- Middle section of a servo motor's rotor: it carries one row of eight magnets and closes their flux. One a motor, 6,000 a year.
- Shaft, the datum: 25.015 mm, held within ±0.0045. A parallel key 8 mm wide stands up to radius 15.5.
- Magnets: flat below, round above, 16.4 wide, 25.4 long and 3.7 thick in the middle. They are glued on, evenly spaced, and their crowns must lie on a 51.4 mm circle.
- The key has to lie under the middle of one magnet.
- Further sections butt against both end faces.
- Torque: 6.6 N m at the peak, reversing.
- Speed 3500 rpm; about 150 °C.
- The core must run true, as the air gap is 0.5 mm, and it must not be loose on the shaft.

This core has to be magnetic, eight-sided and keyed, with the same section all through. Pressing and sintering phosphorus iron gives all of that in one stroke, and only the bore needs grinding.

Magnet crowns at 25.7 mm radius, less 3.7 mm of magnet, put the flats 22 mm from the axis, so the octagon is 44 mm across. With its corners rounded by 1 mm, each facet keeps 17.4 mm of flat for a 16.4 mm magnet. The length equals the magnet's, 25.4 mm.

Sintered iron is brittle, so the 25 mm bore is ground to ±0.0045 mm. The fit then lies between 0.006 and 0.024 mm: never loose, never hard. The key drives it with 6,600 / 12.5 = 528 N, about 7 MPa on the keyway's side. The keyway ends at radius 15.8, which clears the key by 0.3 mm and leaves 6.2 mm under the facet. Its corners are rounded by 0.8 mm to limit stress.

The model, in build123d:

```python
"""Rotor core. The middle one has its keyway under the middle of a facet."""

import math
from build123d import *

POLES = 8
ROW_L = 25.4
CORE_FLATS = 44
CORE_BORE = 25
CORE_KEYWAY_R = 0.8
KEY_B = 8
KEY_T2 = 3.3
STEP_CHAMFER = 0.4
LOW = (Align.CENTER, Align.CENTER, Align.MIN)
FLIP = Rot(0, 180, 0)


def tan(degrees):
    return math.tan(math.radians(degrees))


def core_opening(bore=CORE_BORE):
    with BuildSketch() as opening:
        Circle(bore / 2)
        RectangleRounded(KEY_B + 0.1, CORE_BORE / 2 + KEY_T2, CORE_KEYWAY_R, align=(Align.CENTER, Align.MIN))
    return opening.sketch


def core_outline(skew):
    with BuildSketch() as outline:
        RegularPolygon(CORE_FLATS / 2, POLES, major_radius=False, rotation=180 / POLES + skew)
        fillet(outline.vertices(), 1)
    return outline.sketch


skew = 0.0

with BuildPart() as core:
    extrude(core_outline(skew) - core_opening(), amount=ROW_L)
    with Locations((0, 0, 0), Pos(Z=ROW_L) * FLIP):
        Cone(CORE_BORE / 2 + STEP_CHAMFER, CORE_BORE / 2, STEP_CHAMFER * tan(30), align=LOW, mode=Mode.SUBTRACT)

result = core.part
```
